Under a 12.6 kg countertop oven, which may hold a 4 kg dish, this part closes the case and carries the transformer. Positions are from the case's left side and front plate, heights from the worktop. Front and rear plates stand on it at height 22.3, with M4 weld nuts at x 120, 270 and 420, y 7.5 and 272.5. Four rubber feet, 10 high with 8 mm necks, sit at x 72 and 368, y 36 and 244. The 3.4 kg transformer is centred at (385, 140) on M4 screws 76 apart each way, an earthed diode takes an M4 screw at (421, 220), and a fuse holder a 3.5 mm screw at (375, 207). The cover's clips hook upright edges 1.5 inside each side. Hinge screws at x 9, y 25.5 and 42.5 are driven from below, the 50 mm turntable motor over (183, 140) must be replaceable from below, and warm air must get out. Yearly need: 200,000.

On average a foot carries (12.6 + 4) × 9.81 / 4 = 41 N, so 0.8 mm sheet is enough if it is shaped. Galvanised DX51D needs no paint; it is drawn, trimmed and pierced.

The feet are 10 mm high, but the plates stand at 22.3. Bosses drawn 11.5 mm down bridge the difference, with sides sloped 52° from upright, and leave air under the vents. The two on the transformer's side are longer, 78 × 56 mm at the top.

Both sides turn up 12 mm as edges for the cover's clips, and stiffen the sheet. The front and rear stay flat for the six screws.

Vent slots are 4 mm wide, with six of them just in front of the transformer. Six more slots ring the turntable motor and leave narrow bridges; cut these, and the motor comes out. The opening that this leaves is up to 100 mm across, and through it fingers could reach the new motor's 230 V tabs. Two 2.7 mm holes at x 183, y 84 and 196, therefore take 3.5 mm tapping screws that hold a 100 × 125 mm steel plate over the opening; the plate and screws come with each spare motor. Two 7.5 mm holes let a screwdriver reach the hinge.

The part in CadQuery (millimetres):

```python
"""Base. x and y run from the case's left side and front plate; z = 0 is the sheet's underside, 21.5 above the worktop."""

from math import radians, tan
import cadquery as cq

WIDTH = 440
DEPTH = 280
BOTTOM = 21
THIN = 0.5
PLATE = 0.8
DRAW_R = 2
RIM = 12
HEM = 3 * THIN
BASE_Z = BOTTOM + THIN
FOOT_H = 10
FOOT_IN = (72, 36)
FOOT_NECK = 8
FEET = [(x, y) for x in (FOOT_IN[0], WIDTH - FOOT_IN[0]) for y in (FOOT_IN[1], DEPTH - FOOT_IN[1])]
CLEAR = 4
M4_CLEAR = 4.5
PILOT = 2.7  # for 3.5 tapping screws
BASE_SCREWS = [(x, y) for x in (120, 270, 420) for y in (7.5, DEPTH - 7.5)]
MID_X = 169
TABLE = (MID_X, DEPTH / 2)
MOTOR_OFFSET = 14
HATCH_SCREWS = [(TABLE[0] + MOTOR_OFFSET, TABLE[1] + y) for y in (-56, 56)]
TRANSFORMER_AT, TRANSFORMER_HOLES = (385, 140), [(x, y) for x in (-38, 38) for y in (-38, 38)]
DIODE_AT = (421, 220)
HV_FUSE_AT = (375, 207)
PIVOT = (9, -13)
LOWER_SCREWS = (25.5, 42.5)


def drill(points, d):
    return cq.Workplane("XY").pushPoints(points).circle(d / 2).extrude(60, both=True)


def base_form():
    drop = BASE_Z - FOOT_H
    form = (
        cq.Workplane("XY", origin=(HEM, -20, 0))
        .box(WIDTH - 2 * HEM, DEPTH + 40, RIM, centered=False)
        .faces("<Z").edges("|Y").fillet(DRAW_R + PLATE)
    )
    for x, y in FEET:  # the bosses under the transformer's side are wider
        if x < WIDTH / 2:
            boss = cq.Workplane(obj=cq.Solid.makeCone(
                28, 28 - drop * tan(radians(52)), drop, cq.Vector(x, y, 0), cq.Vector(0, 0, -1)
            ))
        else:
            boss = (
                cq.Workplane("XY", origin=(x, y, 0))
                .placeSketch(cq.Sketch().rect(78, 56).vertices().fillet(26))
                .extrude(-drop, taper=52)
            )
        form = form.union(boss)
    # the roots of the bosses, without the plate's own rim
    roots = cq.selectors.BoxSelector((20, -10, -0.01), (WIDTH - 20, DEPTH + 10, 0.01))
    return form.edges(roots).fillet(8).faces("<Z").edges().fillet(6)


a, b, c, d = 7, WIDTH - 7, RIM + 2, DEPTH - RIM - 2
trim = (
    cq.Workplane("XY", origin=(0, 0, -20))
    .polyline([(a, 1), (b, 1), (b, c), (WIDTH, c), (WIDTH, d), (b, d),
               (b, DEPTH - 1), (a, DEPTH - 1), (a, d), (0, d), (0, c), (a, c)])
    .close()
    .extrude(40)
    .edges("|Z")
    .edges(cq.selectors.BoxSelector((a - 1, c - 1, -21), (b + 1, d + 1, 21)))
    .fillet(2)
)

p = base_form().faces(">Z").shell(-PLATE).intersect(trim)
p = p.cut(drill(FEET, FOOT_NECK))
p = p.cut(drill([HV_FUSE_AT], CLEAR))
p = p.cut(drill(
    [(TRANSFORMER_AT[0] + x, TRANSFORMER_AT[1] + y) for x, y in TRANSFORMER_HOLES] + [DIODE_AT, *BASE_SCREWS],
    M4_CLEAR,
))
p = p.cut(drill([(PIVOT[0], y) for y in LOWER_SCREWS], 7.5))  # the driver's way to the lower hinge
p = p.cut(drill(HATCH_SCREWS, PILOT))  # for the plate that closes the hatch after a motor change

# vents, and a motor hatch on six bridges
vents = cq.Workplane("XY", origin=(175, TABLE[1], 0)).rarray(250, 10, 2, 11).slot2D(44, 4).extrude(PLATE)
# the transformer's air leaves before its foot
foot_vents = (
    cq.Workplane("XY", origin=(TRANSFORMER_AT[0] - 1, 80, 0))
    .rarray(66, 8, 2, 3)
    .slot2D(32, 4)
    .extrude(PLATE)
)
hatch = (
    cq.Workplane("XY", origin=(TABLE[0] + MOTOR_OFFSET, TABLE[1], 0))
    .polarArray(42, 0, 360, 6)
    .slot2D(42, 2.5, 90)
    .extrude(PLATE)
)

result = p.cut(vents).cut(foot_vents).cut(hatch)
```
